Along the foot of a pre-aligner's side wall, small holders must keep a braided bundle of switch wires, 4 mm across, out of the way of a motor that passes overhead. Measured inward from the side cover's inner face and up from the base's top, a bar 6 mm wide and 10 high runs along the cover, a sensor rail begins 12.5 mm in, and the motor's underside passes at 32 mm. The wires are laid in from the side with the cover off and must stay put when it is removed again; the air is clean, the load is only the wires' own pull, and 900 holders are needed a year.

The free space is above the bar and under the motor, so the holder screws to the bar's inner side and reaches over it. It is milled from 8 mm thick acetal, which won't chafe the braid. Two sides and a few holes are quick to cut, so 900 a year need no mould.

- **Lug:** 3 mm thick beside the bar, with one M3 clearance hole 5 mm up.
- **Slot:** 13 mm high and open toward the cover, so wires go in from the side. A 4 mm finger above it keeps them down; its top at 28.5 mm leaves 3.5 to the motor.
- **Spine:** 3 mm thick, its back 11.5 mm from the cover and so 1 mm clear of the sensor rail. Two holes 6 mm apart take a cable tie, which holds the bundle when the cover is off.

The model, in CadQuery:

```python
"""Sill comb. Stands beside the right sill bar and keeps the Y switches' wires under the passing X motor. x runs outward and y up; the side cover's inner face is at x = 123.5 and the base's top at y = 10."""

import cadquery as cq

WIDTH = 250
BASE_T = 10
COVER_T = 1.5
INNER_X = WIDTH / 2 - COVER_T
SILL_W = 6
SILL_H = 10
COVER_GAP = 0.2
THREAD = {2.5: (0.45, 2.9, 5, 5.6), 3: (0.5, 3.4, 6.2, 6.72), 4: (0.7, 4.5, 8, 8.96)}
SILL_LANE = 28
COMB_T, COMB_LUG, SILL_LUG, COMB_SPINE, COMB_SLOT, COMB_FINGER, COMB_R = 8, 5.5, 3, 3, 13, 4, 1.6
COMB_TIPS = INNER_X - 0.5
STRAP_PITCH = 6
SILL_COMB_BACK = INNER_X - SILL_W - COMB_LUG


def pair(pitch, middle=0):
    return [middle - pitch / 2, middle + pitch / 2]


def cleared(x, ys, size, deep):
    return (
        cq.Workplane("YZ", origin=(x, 0, 0))
        .pushPoints([(y, 0) for y in ys])
        .circle(THREAD[size][1] / 2)
        .extrude(deep)
    )


def comb_slots(back, *lanes):
    """A slot for each lane, open toward the side cover; its cable tie passes two holes through the spine."""
    start, end = back + COMB_SPINE, COMB_TIPS + 2 * COMB_R
    slots = cq.Workplane("XY")
    for z in lanes:
        slot = (
            cq.Workplane("XY", origin=((start + end) / 2, z, 0))
            .box(end - start, COMB_SLOT, COMB_T)
            .edges("|Z")
            .fillet(COMB_R)
        )
        slots = slots.add(slot).add(cleared(back, pair(STRAP_PITCH, z), 3, COMB_SPINE))
    return slots.combine()


side, foot, (low, hook) = INNER_X - SILL_W, BASE_T + COVER_GAP, pair(COMB_SLOT, SILL_LANE)
lug, top = side - SILL_LUG, hook + COMB_FINGER
comb = (
    cq.Workplane("XY", origin=(0, 0, -COMB_T / 2))
    .polyline([(lug, foot), (side, foot), (side, hook), (COMB_TIPS, hook), (COMB_TIPS, top), (SILL_COMB_BACK, top),
               (SILL_COMB_BACK, low), (lug, low - (lug - SILL_COMB_BACK))])
    .close()
    .extrude(COMB_T)
    .edges("|Z")
    .filter(lambda e: e.Center().x < lug + 0.1 and e.Center().y > foot + 0.1)
    .fillet(2)
    .cut(comb_slots(SILL_COMB_BACK, SILL_LANE))
    .cut(cleared(lug, [BASE_T + SILL_H / 2], 3, SILL_LUG))
)

result = comb
```
